Design the plate that ties together the two jaws of a parallel gripper, 150 a year. Two 9 mm wide ball guides lie end to end on it along its middle, from 14 to 94 mm either side of the centre, with M3 screws at 27, 47, 67 and 87 mm. A gear motor hangs beneath with its 6 mm shaft at the centre and four M2.5 threads at ±8 mm across and 14 and 28 mm along. Beside it hangs a circuit board on two M2 screws, 9 mm either side of the middle, at 21 and 73 mm along the other way. Frame posts 28 mm wide stand under both ends, from 82 to 92 mm, each with one M3 thread at 87 mm. The fingers press with 70 N steadily and 140 N at peak, 126 mm above the racks that drive them, so the plate sees 8.8 and 17.7 N m of bending.

The guides need one flat, true face, so this is a single milled plate of 7075-T6, 184 × 28 × 4 mm, matching the posts in width and reaching their outer faces.

Every hole is drilled square to the large face. The inner three guide screws on each side have M3 threads in the plate. The outermost passes through into the post, so one screw clamps guide, plate and frame. The motor's screw heads sink into 2 mm counterbores, out of the way of the moving parts above. A 9 mm hole clears the shaft.

The middle of the plate is the weak place. At the centre hole 19 mm of width and 4 mm of thickness are left, and the nearer row of motor screws is about as weak. The farther row is the weakest, as the guide's first screw stands between its two: about 44 mm³ of section modulus are left there, against 51 at the centre hole. At 70 N the stress at the centre hole is 8,800 / (19 × 16 / 6) = 174 MPa, and at the farther row 8,800 / 44 = 200 MPa if the end of the guide takes no share. The alloy takes both. At 140 N they are about 349 and 402 MPa, unless the bolted frame shares the load. One M3 screw at each end is too little to count on for that. The more common 6061-T6 yields at some 275 MPa, so it would miss the peak load, with a stress up to 46% over yield. That is why the plate is of 7075-T6, with a yield of some 500 MPa: at the same size its worst stress is about 80% of yield. Peak grip must still be tested, and a thicker plate is the next remedy.

The part in build123d (millimetres):

```python
"""Gripper deck. x runs across the plate and y along it, from its centre; z runs up from the robot's flange, 38 mm below the plate."""

from types import SimpleNamespace as Sizes
from build123d import *

EDGE = 0.3
FRAME_HALF = 14
FRAME_END = 92
DECK = (38, 42)  # of 7075-T6: at this thickness 6061-T6 would yield at peak grip
RAIL_SCREWS = (27, 47, 67, 87)
MOTOR_SCREWS = [(x, y) for x in (-8, 8) for y in (-28, -14)]
GRIPPER_BOARD_AT = (0, 47, 32.4)
GRIPPER_BOARD_HOLES = [(-9, -26), (9, 26)]
Z = Vector(0, 0, 1)
CUT = Mode.SUBTRACT
PITCH = {2: 0.4, 2.5: 0.45, 3: 0.5, 4: 0.7, 5: 0.8, 6: 1, 8: 1.25}
CLEAR = {2: 2.2, 2.5: 2.7, 3: 3.4, 4: 4.5, 6: 6.6, 8: 9}


def block(x0, x1, y0, y1, z0, z1, r=0, along=Axis.Z):
    """A box between its faces, with the edges along one axis (or all, with None) rounded."""
    box = Solid.make_box(abs(x1 - x0), abs(y1 - y0), abs(z1 - z0), Plane((min(x0, x1), min(y0, y1), min(z0, z1))))
    return box.fillet(r, box.edges().filter_by(along) if along else box.edges()) if r else box


def broken(profile, edge=EDGE):
    """The half section of a turned piece, anticlockwise, with its outside corners chamfered."""
    points = [Vector(p) for p in profile]
    if sum(a.cross(b).Z for a, b in zip(points, points[1:] + points[:1])) < 0:
        points.reverse()
    out = []
    for a, b, c in zip(points[-1:] + points, points, points[1:] + points[:1]):
        u, v = (b - a).normalized(), (c - b).normalized()
        size = min(edge, 0.4 * (b - a).length, 0.4 * (c - b).length)
        out += [b - u * size, b + v * size] if edge and b.X and u.cross(v).Z > 0.95 else [b]
    return [(p.X, p.Y) for p in out]


def spun(profile, edge=EDGE):
    return Solid.revolve(Face(Wire.make_polygon([(r, 0, z) for r, z in broken(profile, edge)])), 360, Axis.Z)


def hole(at, along, d, depth, kind="drill"):
    """kind: drill, ream and tap run through; blind tap, blind ream and flat (a counterbore) end at depth."""
    return Sizes(at=Vector(at), along=Vector(along), d=d, depth=depth, kind=kind)


def drill(holes):
    tools = []
    for h in holes:
        steps = [(0, -0.01), (h.d / 2, -0.01), (h.d / 2, h.depth)]
        if h.kind == "blind tap":
            steps += [((h.d - PITCH[h.d]) / 2, h.depth + z) for z in (0, 3 * PITCH[h.d])]
        if h.kind == "blind ream":
            steps += [(h.d / 2 - 0.1, h.depth + z) for z in (0, 1)]
        tools.append(Plane(h.at, z_dir=h.along).location * Rot(0, 0, 20) * spun([*steps, (0, steps[-1][1])], 0))
    if tools:
        add(tools, mode=CUT)


def finished(builder, **features):
    """The piece, with its holes and outline kept as data beside the solid."""
    piece = Part(builder.part.solids())
    vars(piece).update(features)
    return piece


def plan(builder):
    """The outline of a prismatic piece's largest level face."""
    return builder.faces().filter_by(Plane.XY).sort_by(SortBy.AREA)[-1].outer_wire()


def deck_screws():
    return [(0, way * RAIL_SCREWS[-1]) for way in (1, -1)]


def gripper_board_posts():
    return [Vector(GRIPPER_BOARD_AT[0] + x, GRIPPER_BOARD_AT[1] - y, DECK[0]) for x, y in GRIPPER_BOARD_HOLES]


through = DECK[1] - DECK[0] + 0.1
holes = [hole((*p, DECK[1]), -Z, CLEAR[3], through) for p in deck_screws()] + [hole((0, 0, DECK[1]), -Z, 9, through)]
holes += [hole((*p, DECK[1]), -Z, d, depth, kind) for p in MOTOR_SCREWS for d, depth, kind in ((CLEAR[2.5], through, "drill"), (5, 2, "flat"))]
holes += [hole((0, way * y, DECK[1]), -Z, 3, through, "tap") for y in RAIL_SCREWS[:-1] for way in (1, -1)]
holes += [hole((p.X, p.Y, DECK[1]), -Z, 2, through, "tap") for p in gripper_board_posts()]
with BuildPart() as deck:
    add(block(-FRAME_HALF, FRAME_HALF, -FRAME_END, FRAME_END, *DECK))
    drill(holes)

result = finished(deck, holes=holes, outline=plan(deck))
```
